This is the upper body of a palm-sized toy quadcopter. It carries the motors and must survive 2 m falls. Heights are from the seam with the lower shell; x and y from the middle, tail at +y.

- Four motors at x, y = ±18: cans 6 mm across, front faces at 3.9, 0.8 mm shafts upward, 7 g of lift each.
- Propeller hubs, 3.2 mm across, start at 5.4. Blades sweep 17.5 mm radius, no lower than 9.3.
- Circuit board: top at 3.0, with 1.4 mm screws from below, 15.1 mm out on the diagonals, tips at 6.1.
- Lower shell: a sprung loop outside each motor, inner face 5.7 mm from its axis, window 3.7 mm wide with its top edge at 1.4.
- Blade guards: seat at 4.8, outward of each motor; curved tongue of radii 3.1 to 4.6 mm, ±29 degrees, 4.6 mm long, side barbs of 0.3 mm at 3.7 mm depth. Above the seat, the guard's root is 2 mm thick, starts 3.1 mm from the motor's axis and spans ±32.5 degrees.
- Tail: switch 6.7 mm wide from 0.8, charge socket 4.25 mm wide up to 6.4.
- Two 0.4 mm leads per motor run inward at 1.0 and need holding during assembly.

The canopy has to locate four motors and take knocks at low weight, so I mould it in ABS with 0.9 mm walls. The roof is a shallow dome, 9.7 mm high in the middle, where no blade passes, and it falls away under the discs.

Each motor enters its sleeve from below and stops against a lip, which takes the lift. The bore is 6.1 mm; five narrow ribs, 0.08 mm tight on the diameter, grip the can with less force than a full tight bore would.

The guard's tongue needs a slot 1.6 mm deep radially, so the sleeve's outer side is thickened to leave 0.95 mm behind it. Ledges in the slot catch the barbs. Below, a ramped barb stands 0.35 mm out for the lower shell's loop.

Bosses of 2.9 mm rest on the board, with 1.1 mm pilots for the screws. A V notch narrows to 0.7 mm, while two leads side by side measure 0.8 mm, so it squeezes their insulation by 0.09 mm where they lie and holds them during assembly; at 0.8 mm it would keep them in line but not grip them. Both must be pressed in level, since with one 0.26 mm above the other they would lie loose. The tail opening is stepped to suit switch and socket. All openings run out toward the seam or the top, so the mould needs no slide.

CAD program (build123d, mm):

```python
"""Canopy. The seam, from which the brief counts its heights, lies at z = 10 here."""

import functools
import math
from build123d import *

MOTOR_SQUARE = 36
POD_R = MOTOR_SQUARE / math.sqrt(2)
ARMS = (225, 315, 45, 135)  # rotors 1 to 4: near left, near right, far right, far left
SEAM_Z = 10
WALL = 0.9
ROOT_R = 0.3
WAIST = 11.1  # from the middle to each scooped side, at the seam
SCOOP_R = 18
ARM_END = 23  # inside the pod
CROWN_Z, CROWN_R = 19.7, 49
SIDE_DRAFT, EDGE_R, BLEND_R = 4, 2, 0.8
SLEEVE_R, SLEEVE_TOP_R, SHOULDER_Z = 4.5, 4.4, 14.8
COLLAR_R, COLLAR_Z, COLLAR_HOLE_R, POD_EDGE_R = 3.5, 17, 2.2, 0.3
WINDOW_ANGLES, WINDOW_W, WINDOW_R, WINDOW_Z = (59, 135, 225, 301), 1.4, 3.54, 16.1
PAD_R, PAD_W = 5.65, 6.4  # the sleeve's outer side, thick enough to fill behind the guard's socket
SOCKET_IN_R, SOCKET_R, SOCKET_ANGLE = 3.1, 4.7, 29  # the guard's curved socket, with radial flanks; its back is open to the motor
LEDGE_DEPTH, LEDGE_W = 3.5, 0.3  # it widens here for the guard's barbs
KEY_ANGLE, KEY_W, KEY_R, KEY_TOP_Z, KEY_KNEE_Z = 43, 1.1, 4.1, 16.8, 15.9  # sloping ribs beside the guard's root
BARB_R, BARB_W, BARB_Z, BARB_LAND = PAD_R + 0.35, 3.4, 11.3, 0.3
SEAT_RING_R = 3.9
SEAT_R, SEAT_L, LEAD_IN = 3.05, 2.8, 0.3
SEAT_RIBS, SEAT_RIB_W, SEAT_GRIP = 5, 0.4, 0.08  # ribs, tight on the can's diameter by SEAT_GRIP: a thumb pushes a motor in or out
LEAD_NOTCH_W, LEAD_MOUTH_W, LEAD_NOTCH_Z = 0.7, 1.8, 11.4  # a V that grips a motor's two 0.4 leads side by side, on the sleeve's inward side
SWITCH_GAP_W, SOCKET_GAP_W, SOCKET_GAP_Z = 6.9, 4.8, 16.6
BOSS_D, PILOT_D, PILOT_Z = 2.9, 1.1, 16.6
CLIP_R = 6.65
SCREW_R = 15.1  # on the arms
TONGUE_PLAY = 0.1
MOTOR_D = 6
MOTOR_TOP_Z = SHOULDER_Z - WALL
BOARD_Z = 12.2
BOARD_T = 0.8
BOARD_TOP_Z = BOARD_Z + BOARD_T
SCREW_D = 1.4
UP = (Align.CENTER, Align.CENTER, Align.MIN)
FROM_AXIS = (Align.MIN, Align.CENTER)


def tan(degrees):
    return math.tan(math.radians(degrees))


def polar(r, degrees):
    return r * math.cos(math.radians(degrees)), r * math.sin(math.radians(degrees))


def on_arms(r, z=0):
    """A place on each arm, with its x pointing outward."""
    return [Location((*polar(r, a), z), (0, 0, a)) for a in ARMS]


def turned(angles):
    return [Rot(0, 0, a) for a in angles]


def level(z):
    return Plane.XY.offset(z)


def ring_sector(profile, angle=360):
    """A profile of (radius, z) revolved by angle, evenly about +x."""
    with BuildPart() as sector:
        with BuildSketch(Plane.XZ.rotated((0, 0, -angle / 2))):
            Polygon(*profile, align=None)
        revolve(axis=Axis.Z, revolution_arc=angle)
    return sector.part


def radial_bar(r0, r1, width, z0, z1, draft=0):
    """A bar along +x from r0 to r1, that narrows by draft from z0 toward z1."""
    with BuildPart() as bar:
        with BuildSketch(level(z0)):
            with Locations((r0, 0)):
                Rectangle(r1 - r0, width, align=FROM_AXIS)
        extrude(amount=z1 - z0, taper=draft)
    return bar.part


def radial_prism(half_outline):
    """A profile of (y, z), mirrored about y = 0 and run outward along +x through a pod."""
    with BuildPart() as prism:
        with BuildSketch(Plane.YZ):
            Polygon(*half_outline, *[(-y, z) for y, z in half_outline[::-1]], align=None)
        extrude(amount=2 * SLEEVE_R, dir=(1, 0, 0))
    return prism.part


def keystone(flank):
    """What lies between the socket's two radial flanks, each moved out by a profile of (offset, z)."""
    with BuildPart() as stone:
        for side, mode in ((1, Mode.ADD), (-1, Mode.INTERSECT)):
            with BuildSketch(Plane.YZ.rotated((0, 0, side * SOCKET_ANGLE))):
                Polygon(*[(side * y, z) for y, z in [*flank, (-CLIP_R, flank[-1][1]), (-CLIP_R, flank[0][1])][::side]], align=None)
            extrude(amount=CLIP_R, both=True, mode=mode)
    return stone.part


@functools.cache
def canopy_star(inset):
    """The crowned four-armed body, inset from the outer skin."""
    foot, height = SEAM_Z - inset, CROWN_Z - SEAM_Z + 2
    with BuildPart() as star:
        with Locations((0, 0, CROWN_Z - CROWN_R)):
            Sphere(CROWN_R - inset, rotation=(0, 90, 0))
        with Locations((0, 0, foot)):
            Box(2 * ARM_END, 2 * ARM_END, height, rotation=(0, 0, 45), align=UP, mode=Mode.INTERSECT)
            with PolarLocations(WAIST + SCOOP_R, 4):
                r = SCOOP_R + inset * (1 - tan(SIDE_DRAFT))
                Cone(r, r + height * tan(SIDE_DRAFT), height, align=UP, mode=Mode.SUBTRACT)
        crown = star.faces().filter_by(GeomType.SPHERE)[0]
        fillet([e for e in crown.edges() if e.length > 10], EDGE_R - inset)
    return star.part


def guard_recess():
    """The collar's face between the two ribs, on which the guard's root bears."""
    return ring_sector([(SOCKET_IN_R, SHOULDER_Z), (SLEEVE_R, SHOULDER_Z), (SLEEVE_R, COLLAR_Z), (SOCKET_IN_R - 0.03, COLLAR_Z)], 2 * KEY_ANGLE - 6)


@functools.cache
def sleeve():
    """The outside of one motor sleeve: collar, pad, the guard's keys and the clip's barb."""
    with BuildPart() as pod:
        add(ring_sector([(0, SEAM_Z), (PAD_R, SEAM_Z), (PAD_R - 0.06, SHOULDER_Z - 0.1), (PAD_R - 0.16, SHOULDER_Z), (0, SHOULDER_Z)], 120))
        add(radial_bar(2, 7, PAD_W, SEAM_Z, COLLAR_Z, 1), mode=Mode.INTERSECT)
        with BuildSketch(Plane.XZ):
            corners = [(SLEEVE_TOP_R, SHOULDER_Z), (COLLAR_R - 0.04, COLLAR_Z)]
            Polygon((0, SEAM_Z), (SLEEVE_R, SEAM_Z), corners[0], (COLLAR_R, SHOULDER_Z), corners[1], (0, COLLAR_Z), align=None)
            fillet([v for v in vertices() if any(math.dist((v.X, v.Y), corner) < 0.01 for corner in corners)], POD_EDGE_R)
        revolve(axis=Axis.Z)
        add(guard_recess(), mode=Mode.SUBTRACT)
        slope = [(2.8, SHOULDER_Z - 0.5), (KEY_R + 0.03, SHOULDER_Z - 0.5), (KEY_R, KEY_KNEE_Z), (COLLAR_R + 0.25, KEY_TOP_Z), (2.8, KEY_TOP_Z)]
        with Locations(*turned((KEY_ANGLE, -KEY_ANGLE))):
            add(ring_sector(slope, 40) & radial_bar(2, 5, KEY_W, SHOULDER_Z - 0.5, KEY_TOP_Z, 0.7))
        ramp = [(SLEEVE_R, SEAM_Z), (PAD_R + 0.05, SEAM_Z), (BARB_R, BARB_Z - BARB_LAND), (BARB_R, BARB_Z), (SLEEVE_R, BARB_Z)]
        add(ring_sector(ramp, 60) & radial_bar(2, 7, BARB_W, SEAM_Z, BARB_Z))
    return pod.part


def window_grooves():
    """Four grooves in a motor's seat; they break through the collar as its windows."""
    with BuildPart() as grooves:
        with Locations(*turned(WINDOW_ANGLES)):
            add(radial_bar(2, 5, WINDOW_W + 0.14, SEAM_Z - 0.5, WINDOW_Z, 0.7))
        add(ring_sector([(0, SEAM_Z - 1), (WINDOW_R + 0.08, SEAM_Z - 1), (WINDOW_R, WINDOW_Z), (0, WINDOW_Z)]), mode=Mode.INTERSECT)
    return grooves.part


def guard_socket():
    """A curved slot through the pad, with a lead-in, and a sloping ledge on each flank."""
    ledge, wide, mouth = SHOULDER_Z - LEDGE_DEPTH, TONGUE_PLAY + LEDGE_W, SHOULDER_Z - LEAD_IN
    with BuildPart() as socket:
        add(ring_sector([(SEAT_R - 0.5, SEAM_Z), (SOCKET_R, SEAM_Z), (SOCKET_R - 0.03, ledge), (SOCKET_R, mouth), (SOCKET_R + 0.2, SHOULDER_Z),
                         (SOCKET_IN_R, SHOULDER_Z), (SOCKET_IN_R + 0.01, MOTOR_TOP_Z), (SEAT_R - 0.5, MOTOR_TOP_Z)], 90))
        add(keystone([(wide + 0.02, SEAM_Z), (wide, ledge - LEDGE_W), (TONGUE_PLAY, ledge), (TONGUE_PLAY + 0.03, mouth), (TONGUE_PLAY + 0.12, SHOULDER_Z)]), mode=Mode.INTERSECT)
    return socket.part


def lead_notch():
    with BuildPart() as notch:
        add(radial_prism([(LEAD_MOUTH_W / 2, SEAM_Z), (LEAD_NOTCH_W / 2 + 0.01, SEAM_Z + 0.4), (LEAD_NOTCH_W / 2, LEAD_NOTCH_Z)]))
        add(radial_bar(2, SLEEVE_R, 2 * LEAD_MOUTH_W, SEAM_Z, LEAD_NOTCH_Z), mode=Mode.INTERSECT)
    return Rot(0, 0, 180) * notch.part


@functools.cache
def sleeve_bores():
    """What is hollow in one sleeve."""
    crest, rib_z = (MOTOR_D - SEAT_GRIP) / 2, MOTOR_TOP_Z - SEAT_L
    with BuildPart() as ribs:
        with PolarLocations(0, SEAT_RIBS, start_angle=180):
            add(radial_bar(2, 4, SEAT_RIB_W, SEAM_Z, MOTOR_TOP_Z))
        add(ring_sector([(crest + LEAD_IN, rib_z - 2 * LEAD_IN), (crest + LEAD_IN, MOTOR_TOP_Z), (crest, MOTOR_TOP_Z), (crest, rib_z)]), mode=Mode.INTERSECT)
    with BuildPart() as bores:
        add(ring_sector([(0, SEAM_Z), (SEAT_R + 0.02, SEAM_Z), (SEAT_R - 0.02, MOTOR_TOP_Z),
                         (COLLAR_HOLE_R + 0.05, MOTOR_TOP_Z), (COLLAR_HOLE_R, WINDOW_Z), (COLLAR_HOLE_R + 0.05, COLLAR_Z), (0, COLLAR_Z)]))
        add(ribs.part, mode=Mode.SUBTRACT)
        add(window_grooves())
        add(lead_notch())
        add(guard_socket())
    return bores.part


def tail_opening():
    """The stepped opening for the switch and the charge socket."""
    with BuildPart() as opening:
        with Locations(Rot(0, 0, 90)):
            add(radial_bar(WAIST - 3, WAIST + 1.5, SWITCH_GAP_W + 0.1, SEAM_Z - 0.5, BOARD_Z + 0.05, 1))
            add(radial_bar(WAIST - 3, WAIST + 1.5, SOCKET_GAP_W + 0.2, SEAM_Z - 0.5, SOCKET_GAP_Z, 1))
    return opening.part


@functools.cache
def make_canopy():
    with BuildPart() as room:
        add(canopy_star(WALL))
        with Locations(*on_arms(POD_R, SEAM_Z - 1)):
            Cone(SEAT_RING_R, SEAT_RING_R + 0.1, 8, align=UP, mode=Mode.SUBTRACT)
        fillet(room.edges(Select.NEW).filter_by(lambda e: e.center().Z > SEAM_Z), ROOT_R)
        with Locations(*on_arms(SCREW_R, BOARD_TOP_Z)):  # screw bosses, which rest on the board
            Cone(BOSS_D / 2, BOSS_D / 2 + 0.07, 6, align=UP, mode=Mode.SUBTRACT)
            fillet(room.edges(Select.NEW), ROOT_R)
    with BuildPart() as canopy:
        add(canopy_star(0))
        with Locations(*on_arms(POD_R)):
            add(sleeve())
        fillet(canopy.edges(Select.NEW).filter_by(lambda e: e.center().Z > SEAM_Z + 0.2), BLEND_R)
        add(room.part, mode=Mode.SUBTRACT)
        with Locations(*on_arms(POD_R)):
            add(sleeve_bores(), mode=Mode.SUBTRACT)
        with Locations(*on_arms(SCREW_R)):  # pilot holes, with a lead-in and a pointed end
            add(ring_sector([(0, BOARD_TOP_Z), (SCREW_D / 2, BOARD_TOP_Z), (PILOT_D / 2, BOARD_TOP_Z + 0.15), (PILOT_D / 2, PILOT_Z - 0.5), (0.25, PILOT_Z), (0, PILOT_Z)]),
                mode=Mode.SUBTRACT)
        add(tail_opening(), mode=Mode.SUBTRACT)
    return canopy.part


result = make_canopy()
```
